An overhead stay ends the swing of an air shower's door. Its bracket is screwed from below to the frame's head, a channel of 1.5 sheet whose inside is out of reach once the frame stands. This part lies in the channel and receives the screws.

Measure from the stay's pivot, along the head. The bracket is 5 thick and has four countersunk screws M6 x 12, at −55, −30, 30 and 55, on the channel's centre line. The channel's floor is flat for a width of 21 between its bends. There is room for 260 in length, centred on the pivot, and 24 in height.

The worst load is a shove of 300 N at the handle of the open door, 618 from the hinge pin. The stay's arm passes the pin at 114, so the bracket is pulled sideways with 300 x 618/114 = 1,630 N. Dry, indoors; 600 a year.

No nut can be held inside the channel, so all four threads sit in one plate. It is laser-cut from 5 mm stainless 304, then drilled and tapped M6 in a jig.

The screws set the thickness. Of their 12 mm, the bracket takes 5 and the sheet 1.5, which leaves 5.5. A 5 mm plate uses that fully, with five turns of thread and the tip just through.

The plate is 20 wide on a flat of 21, so it lies on the sheet and does not ride up on the bends. Its length of 130 puts 10 beyond the outer holes and spreads the clamping along the head.

Each screw takes 1,630/4 = 408 N. The plate is only glued in place until the screws are in, since the screws carry the load.

The part in OpenSCAD (millimetres):

```openscad
// Stay backing. Tapped M6; it lies in the head's stop, over the stay's bracket.

$fn = 96;

BACKING_T = 5;
LOCK_BACKING_W = 20;
STAY_HOLES = [[-55, 0], [-30, 0], [30, 0], [55, 0]];
STAY_BRACKET_L = 130;
eps = 0.01;

// A flat plate on z = 0 with rounded corners.
module blank(w, h, t, r = 3) {
    linear_extrude(t)
        offset(r)
            square([w - 2 * r, h - 2 * r], center = true);
}

// Round holes through the sheet that lies on z = 0.
module pierce(points, d, reach = BACKING_T) {
    for (p = points)
        translate([p[0], p[1], -eps])
            cylinder(h = reach + 2 * eps, d = d);
}

module stay_backing_blank() {
    blank(STAY_BRACKET_L, LOCK_BACKING_W, BACKING_T);
}

difference() {
    stay_backing_blank();
    pierce(STAY_HOLES, 6);
}
```
